- Use: the iron of a small three-phase outrunner motor, as a bonded stack about 2 mm high.
- Datum: the motor's axis.
- Inside: a 4.8 mm tube, on which the finished stator is bonded.
- Outside: twelve magnets turn with their faces on an 11.36 mm circle.
- Winding: nine coils of 0.28 mm wire, eight turns each, laid in by machine over 0.1 mm of insulation.
- Every sheet must line up with the next on the stacking mandrel, which has a key.
- At 42,000 rpm the field alternates at 4.2 kHz.
- Cost matters more than the last percent of efficiency.
- 480,000 a year.

At 4.2 kHz solid iron would waste its power in eddy currents, so the core is stacked from thin insulated sheets. Sheets of 0.2 mm would lose about a third as much as 0.35 mm ones, but a stack would need ten or eleven. Cost decides for six sheets of M270-35A, 2.1 mm in all, stamped in a progressive die from strip with bonding varnish.

The outside is 11.0 mm, which leaves an air gap of 0.18 mm. Bore and rim are cut together, so the gap stays even. The 4.84 mm bore leaves 0.02 mm all round for glue.

Nine teeth, 1.2 mm wide, carry the coils. Their slots open by 1.0 mm, or 0.8 mm once coated, wide enough for the wire. A 0.6 mm round notch in the bore takes the mandrel's key. It lies behind a tooth, where there is more iron than behind a slot.

The part in CadQuery (millimetres):

```python
"""Stator lamination."""

import math
import cadquery as cq

STATOR_D = 11
STATOR_SEAT_D = 4.8
TEETH = 9
SHEET_T = 0.35
YOKE_D, TOOTH_W, SHOE_AT, SLOT_MOUTH, SLOT_R_CORNER = 6.2, 1.2, 4.85, 1, 0.18
NOTCH_D = 0.6  # in each sheet's bore: the key of the stacking mandrel lines the teeth up by it
GLUE = 0.04  # play on a bonded diameter


def both_sides(half):
    """A whole outline from the half that lies at positive second coordinates."""
    return [*half, *((a, -b) for a, b in reversed(half))]


def outline(points, radius):
    """A polygon with rounded corners."""
    return cq.Sketch().polygon([*points, points[0]]).vertices().fillet(radius).reset()


def stator_slot():
    """The outline of one winding slot, which lies along x, from its mouth round to its mouth."""
    half = math.radians(180 / TEETH)
    beside = lambda along, across: (along * math.cos(half) + across * math.sin(half), along * math.sin(half) - across * math.cos(half))
    mouth, flank = SLOT_MOUTH / 2, TOOTH_W / 2
    neck = (SHOE_AT - mouth * math.sin(half)) / math.cos(half)
    return both_sides([(STATOR_D / 2 + 0.4, mouth), (neck, mouth), beside(SHOE_AT, flank), beside(YOKE_D / 2, flank)])


def make_lamination():
    bore_d = STATOR_SEAT_D + GLUE
    sheet = cq.Workplane("XY").circle(STATOR_D / 2).circle(bore_d / 2).extrude(SHEET_T)
    notch = cq.Workplane("XY").center(bore_d / 2, 0).circle(NOTCH_D / 2).extrude(SHEET_T)
    slot = cq.Workplane("XY").placeSketch(outline(stator_slot(), SLOT_R_CORNER)).extrude(SHEET_T).val()
    slots = (
        cq.Workplane("XY")
        .polarArray(0, 180 / TEETH, 360, TEETH)
        .eachpoint(lambda loc: slot.moved(loc))
    )
    return sheet.cut(notch).cut(slots)


result = make_lamination()
```
